Round the spinning blades of a robotic mower goes a guard that rises and falls with them. It bolts under the blade motor's cup: measure down from that face and out from the blade axis. Six M4 holes lie on a radius of 20; three take the guard, one of them straight ahead of the axis, and between them sit the motor's screw heads. The blades sweep a radius of 105 at 22 down, with tips at 31 m/s, and beyond a radius of 50 the disc's highest points are at 12. A rim on the disc, 33.2 to 34.8 in radius, reaches up to 8 below the face. The chassis is 4 above the face, and a battery bay starts 118 behind the axis. A caster swivels 173 ahead and 55 to the right, sweeping a radius of 65. Grass must enter upright over the whole cut. Wet clippings and stones; 50,000 a year.

Stones and wet clippings decide the material: PP is tough, cheap and lets grass drop off. It is one moulding, with a 2.5 mm roof 1.5 mm above the highest points of the disc's outer part.

Behind the axis a round skirt of radius 113 encloses the blades, but for a gap at the rear, and reaches 32 mm down, 10 below them. The tips pass about 5 mm inside it. Ahead of the axis a round skirt would comb the grass flat before it is cut. Two straight fences take its place, and the front is open over the full 210 mm. So the guard protects at the sides only; the machine's nose has to keep feet away in front, and its tail behind.

A bite of radius 70 leaves the caster 5 mm. The skirt also steps up by 5 mm towards the rear, and ends 93 behind the axis in a gap about 120 mm wide. The tips run 12 mm past its ends there, and stones can fly out backwards under the machine, as they can forwards through the open front, so the mower's thrown-object test has to cover both the rear and the front.

A short ring inside the disc's rim makes a labyrinth against grass at the shaft. Twelve ribs on top stiffen the roof. Three 4.5 mm holes take the screws, and three of 9 mm clear the motor's heads.

CAD program (CadQuery, mm):

```python
"""Cutter guard, on the blade axis: x runs to the tail, y to the right and z up, and the cup's face lies at z = 82."""

import math
import cadquery as cq

CASTER_X, CASTER_Y, CASTER_R, CASTER_TRAIL = 112, 120, 40, 25
DISC_X, DISC_Y = 285, 65
CUP_FLOOR = 82
MOTOR_HOLES = 20
GUARD_R, GUARD_Z, GUARD_FOOT, GUARD_SPAN = 113, 71.5, 50, (180, 378)


def turned(profile):
    """A solid of revolution about an upright axis, from (radius, z) corners."""
    return cq.Workplane("XZ").polyline(profile).close().revolve(360, (0, 0), (0, 1))


def bore(at, z0, z1, d):
    return cq.Workplane("XY", origin=(at[0], at[1], z0)).circle(d / 2).extrude(z1 - z0)


def rib(a, b, angle, root, tip, thick=1.4, draft=0.7):
    """An upright rib from radius a to radius b, thick at its tip."""
    grow = (tip - root) * math.tan(math.radians(draft))
    return (
        cq.Workplane("XY", origin=((a + b) / 2, 0, root))
        .rect(b - a + 2 * grow, thick + 2 * grow)
        .extrude(tip - root, taper=draft)
        .rotate((0, 0, 0), (0, 0, 1), angle)
    )


def across(outline, half=260):
    """A side profile of (x, z) corners, drawn right across the mower."""
    return cq.Workplane("XZ").polyline(outline).close().extrude(half, both=True)


top, front, rear = GUARD_Z + 2.5, GUARD_SPAN[0] - DISC_X, GUARD_SPAN[1] - DISC_X
hub = bore((0, 0), 30, 80, 150)
skirt = [(GUARD_R - 2, top), (GUARD_R - 0.6, top - 1.5), (GUARD_R, GUARD_FOOT), (GUARD_R - 2.4, GUARD_FOOT), (GUARD_R - 3, GUARD_Z)]

guard = turned([
    (14, CUP_FLOOR), (38, CUP_FLOOR), (50, top), *skirt, (49.2, GUARD_Z),
    (37.2, CUP_FLOOR - 2.5), (31.2, CUP_FLOOR - 2.5), (31, 70), (29.4, 70),
    (29.2, CUP_FLOOR - 2.5), (14, CUP_FLOOR - 2.5),
])

# Ahead of the axis two straight fences take the skirt's place, so that the grass comes in upright over the whole cut
guard = guard.cut(across([(-130, 40), (0, 40), (0, 80), (-130, 80)]).cut(hub))
fences = (
    cq.Workplane("YZ")
    .polyline(skirt + [(-y, z) for y, z in reversed(skirt)])
    .close()
    .extrude(front)
    .cut(bore((0, 0), 30, 80, 140))
)
guard = guard.union(fences)
guard = guard.cut(bore((CASTER_X - DISC_X, CASTER_Y - DISC_Y), 40, 80, 2 * (CASTER_TRAIL + CASTER_R + 5)))  # room for the caster to swivel

under = turned([(0, 60), (51, 60), (51, top - 1.5), (49.6, top - 1.2), (37.6, CUP_FLOOR - 1.2), (0, CUP_FLOOR - 1.2)])
for a in range(15, 360, 30):
    guard = guard.union(rib(42, 140 if a in (135, 225) else GUARD_R - 9, a, top - 1, top + 5).cut(under))

# The skirt is open to the rear, and steps up towards it
guard = (
    guard
    .cut(across([(-130, 40), (front + 0.8, 40), (front, GUARD_Z), (-130, GUARD_Z)]))
    .cut(across([(-62, 40), (-58, 40), (-59, 63), (-61, 63)]))
    .cut(across([
        (130, 40), (48, 40), (48, GUARD_FOOT), (56, GUARD_FOOT + 3.5),
        (rear - 0.5, GUARD_FOOT + 5), (rear, GUARD_Z - 1), (130, GUARD_Z - 1),
    ]))
)

for start, d in ((0, 9), (60, 4.5)):
    holes = cq.Workplane("XY", origin=(0, 0, 78)).polarArray(MOTOR_HOLES, start, 360, 3).circle(d / 2).extrude(CUP_FLOOR + 1 - 78)
    guard = guard.cut(holes)

result = guard
```
